Two folding propeller blades have to be joined to a small motor, four times per aircraft, so 200,000 pieces a year. Take the motor's flat top as z 0 and its shaft as the axis, in mm.

The shaft is 2.0 thick and stands 3.2 proud. Two M1.6 threads in the motor's top lie 6 to each side of it. Screws come down through a cap plate, through this part and into those threads, and clamp the stack.

Each blade has an eye 7.0 across and 1.9 thick with a 3.8 bore, centred on a screw. It must swing freely by hand with about 0.2 end play under the cap. The blade's rear edge hangs 4.8 below the middle of its eye and must stay above z 0.

At 7,300 rpm each blade pulls outward with roughly 17 N. Thrust is 0.8 N per rotor and torque 8.5 mN·m. The propeller must run true.

The hanging rear edge sets the height. The blades rest on a flange at z 4.7, which puts the middle of the eye at 5.65 and the edge about 0.85 mm above the motor.

Two sleeves, 3.6 mm across and 2.1 mm high, are the pivots. They give 0.2 mm of play in the bore and 0.2 mm under the cap. The cap clamps on the sleeves, not on the blades, so tight screws don't stop the swing.

Glass-filled nylon keeps these small sleeves stiff under the 17 N pull, and injection moulding forms them in one shot. The flange is 1.2 mm thick. Below it two tapered pillars, a centre spigot and a 1.6 mm web carry the clamping force to the motor without a thick lump of plastic.

A 2.1 mm bore, 3 mm deep with a lead-in, centres the part on the shaft. Above that the hole widens to 2.7 mm.

The model, in build123d:

```python
"""Blade carrier."""

import math
from functools import cache
from build123d import *

WALL = 1.2
DRAFT = 1.0
PIN_DRAFT = 0.6
SIDES = (1, -1)
SHAFT_D = 2
PIVOT_R, PIVOT_D, HUB_W, HUB_BOSS, HUB_HOLE, M16_CLEAR = 6, 3.6, 6.6, 4.6, 2.7, 1.8
CARRIER_H = 4.7
PIVOT_H = 2.1
PILLAR_D, SPIGOT_D, SPIGOT_H, WEB_T = 4.9, 5.4, 3, 1.6                             # under the carrier


def tan(angle):
    return math.tan(math.radians(angle))


def pair(x, y):
    return [(s * x, y) for s in SIDES]


def rect(x0, x1, y0, y1, r=0):
    return [(x0, y0, r), (x1, y0, r), (x1, y1, r), (x0, y1, r)]


def strip(x0, x1, width, r=0):
    """A rectangle centred on the x axis."""
    return rect(x0, x1, -width / 2, width / 2, r)


def centred(x, y, r=0):
    return strip(-x / 2, x / 2, y, r)


def outline(corners, z=0.0, grow=0.0):
    """A sketch at height z through corners (x, y) or (x, y, radius), offset outward by grow."""
    ring = [Vector(c[0], c[1], z) for c in corners]
    hand = math.copysign(1, sum(a.X * b.Y - a.Y * b.X for a, b in zip(ring, ring[1:] + ring[:1])))
    bends = []
    for k, corner in enumerate(corners):
        come, go = (ring[k] - ring[k - 1]).normalized(), (ring[(k + 1) % len(ring)] - ring[k]).normalized()
        turn = math.atan2(come.cross(go).Z, come.dot(go))
        out = Vector((come + go).Y, -(come + go).X).normalized() * hand
        tip, convex = ring[k] + out * (grow / math.cos(turn / 2)), math.copysign(1, turn * hand)
        r = max(corner[2] + convex * grow, 0.2) if len(corner) > 2 and corner[2] else 0
        back = r * abs(math.tan(turn / 2))
        bends.append((tip - come * back, tip - out * (convex * r * (1 / math.cos(turn / 2) - 1)), tip + go * back, r))
    edges = []
    for (start, middle, end, r), following in zip(bends, bends[1:] + bends[:1]):
        if r:
            edges.append(Edge.make_three_point_arc(start, middle, end))
        if (following[0] - end).length > 1e-5:
            edges.append(Edge.make_line(end, following[0]))
    return Face(Wire(edges))


def pad(corners, z0, z1, taper=DRAFT, grow=0.0, mode=Mode.ADD, plane=Plane.XY):
    """A drafted extrusion: the plan holds at z0 and narrows toward z1."""
    way = math.copysign(1, z1 - z0)
    with BuildPart(mode=Mode.PRIVATE) as feature:
        extrude(outline(corners, z0, grow), abs(z1 - z0), (0, 0, way))
        if taper:
            draft(feature.faces().sort_by(Axis.Z)[1:-1], Plane((0, 0, z0), z_dir=(0, 0, way)), taper)
    return add(Part([feature.part.solid().transform_shape(plane.reverse_transform)]), mode=mode)


def boss(places, d, z0, z1, taper=PIN_DRAFT, mode=Mode.ADD):
    """Round drafted bosses: d holds at z0 and narrows toward z1."""
    h, tip = abs(z1 - z0), d / 2 - abs(z1 - z0) * tan(taper)
    with Locations(*[(x, y, (z0 + z1) / 2) for x, y in places]):
        if not taper:
            return Cylinder(d / 2, h, mode=mode)
        return Cone(*((d / 2, tip) if z1 > z0 else (tip, d / 2)), h, mode=mode)


def bore(places, d, z0, z1, taper=0.0):
    return boss(places, d, z0, z1, taper, Mode.SUBTRACT)


HUB = centred(2 * PIVOT_R + HUB_W, HUB_W, HUB_W / 2)
PIVOTS = pair(PIVOT_R, 0)


@cache
def make_blade_carrier():
    """Stands on the motor's flat top, centred by the shaft; its two sleeves are the blades' pivots."""
    flange = CARRIER_H - WALL
    with BuildPart() as carrier:
        pad(HUB, CARRIER_H, flange, 5)
        boss(PIVOTS, PILLAR_D, flange, 0, 4)
        boss([(0, 0)], SPIGOT_D, flange, 0, 2)
        pad(centred(2 * PIVOT_R, WEB_T), flange, 0, DRAFT)
        boss(PIVOTS, PIVOT_D, CARRIER_H, CARRIER_H + PIVOT_H)
        boss([(0, 0)], HUB_BOSS, CARRIER_H, CARRIER_H + PIVOT_H)
        bore(PIVOTS, M16_CLEAR, CARRIER_H + PIVOT_H, 0, -0.5)
        bore([(0, 0)], SHAFT_D + 0.1, 0, CARRIER_H)
        bore([(0, 0)], HUB_HOLE, SPIGOT_H, CARRIER_H + PIVOT_H, -PIN_DRAFT)
        bore([(0, 0)], SHAFT_D + 0.7, 0, 0.3, 45)
    return carrier.part


result = make_blade_carrier()
```
